The swinging arm of a scanner is a moulded cover, open below and behind. Close it, so that fingers and plaster dust stay away from the belt inside.

Datum: the cover's lower rim is z = 0; x = 0 and y = 0 at the turntable's axis; the arm runs toward -x.

- Opening below: a round of radius 34 about the axis, running into a channel 52 wide. Opening behind: the same channel, to x = -109.
- A machined deck inside has its flat underside at z = 1.2. Cover screws (M3) pass up through it at (-31, ±19), and it has an M3 thread at (-84.5, 0).
- The belt's pinion turns down to z = 2.1.
- A fixed 44 mm bearing housing enters from behind, centred at z = 90; the arm swings round it 87 degrees each way.
- The tower's wall stands at x = -111.
- Light weight helps. 1,500 per year.

Two openings at right angles suggest one L-shaped sheet: cut by laser, bent once. I choose 5052, which bends without cracking, 1.21 mm thick. That fills the room between rim and deck, so the lid lies flat on the deck, flush with the rim, and leaves 0.9 mm under the pinion.

The outline follows the opening with a 0.4 mm gap: a round of 33.6 radius and a strip 51.2 wide, narrowed to 49.2 at the bend and up the back. The upright leg stands at x = -108.5, which keeps 2.5 mm from the tower's wall as the arm swings. It ends at z = 82 and is cut out on a 46 mm circle, 1 mm clear of the bearing housing.

Three 3.4 mm holes take the screws. Two of them are the cover's own, so the lid needs only one more. Tumbling rounds the edges that hands can reach.

The part in CadQuery (millimetres):

```python
"""Arm lid: it closes the arm below and behind. Drawn in its place in the scanner, z = 0 at the desk, so the cover's lower rim lies at z = 63."""

import cadquery as cq

CLEARANCE = {2: 2.4, 2.5: 2.9, 3: 3.4, 4: 4.5, 5: 5.5}
AXIS_Z = 153
SWING_HOUSING_D = 44
ARM_BOTTOM = 63
ARM_BACK = -109
ARM_HALF = 28
DRUM_R = 36
ARM_WALL = 2
ARM_BOSSES = [(-31, -19), (-31, 19)]
ARM_PLATE_FACE = -89.5
ARM_PLATE_T = 7
LID_T = 1.21
DECK_Z = ARM_BOTTOM + LID_T
LID_SCREW = (-84.5, 0)

ARM_PLATE_BACK = ARM_PLATE_FACE - ARM_PLATE_T
LID_GAP, LID_BACK, LID_TOP = 0.4, ARM_BACK + 0.5, AXIS_Z - 8
LID_HALF, LID_NECK = ARM_HALF - ARM_WALL - LID_GAP, ARM_HALF - ARM_WALL - LID_GAP - 1
LID_HOLE = SWING_HOUSING_D + 2


def lid_floor():
    return (
        cq.Workplane("XY", origin=(0, 0, ARM_BOTTOM))
        .circle(DRUM_R - ARM_WALL - LID_GAP)
        .extrude(LID_T)
        .moveTo(ARM_PLATE_BACK / 2, 0)
        .rect(-ARM_PLATE_BACK, 2 * LID_HALF)
        .extrude(LID_T)
        .pushPoints([*ARM_BOSSES, LID_SCREW])
        .circle(CLEARANCE[3] / 2)
        .cutBlind(LID_T)
    )


# The bend's inner radius is the sheet's thickness
back = (
    cq.Workplane("XZ")
    .moveTo(LID_BACK, LID_TOP)
    .lineTo(LID_BACK, ARM_BOTTOM + 2 * LID_T)
    .tangentArcPoint((2 * LID_T, -2 * LID_T))
    .lineTo(ARM_PLATE_BACK, ARM_BOTTOM)
    .lineTo(ARM_PLATE_BACK, DECK_Z)
    .lineTo(LID_BACK + 2 * LID_T, DECK_Z)
    .tangentArcPoint((-LID_T, LID_T))
    .lineTo(LID_BACK + LID_T, LID_TOP)
    .close()
    .extrude(LID_NECK, both=True)
)

housing_hole = (
    cq.Workplane("YZ", origin=(LID_BACK, 0, AXIS_Z))
    .circle(LID_HOLE / 2)
    .extrude(2 * LID_T)
)

result = back.union(lid_floor()).cut(housing_hole)
```
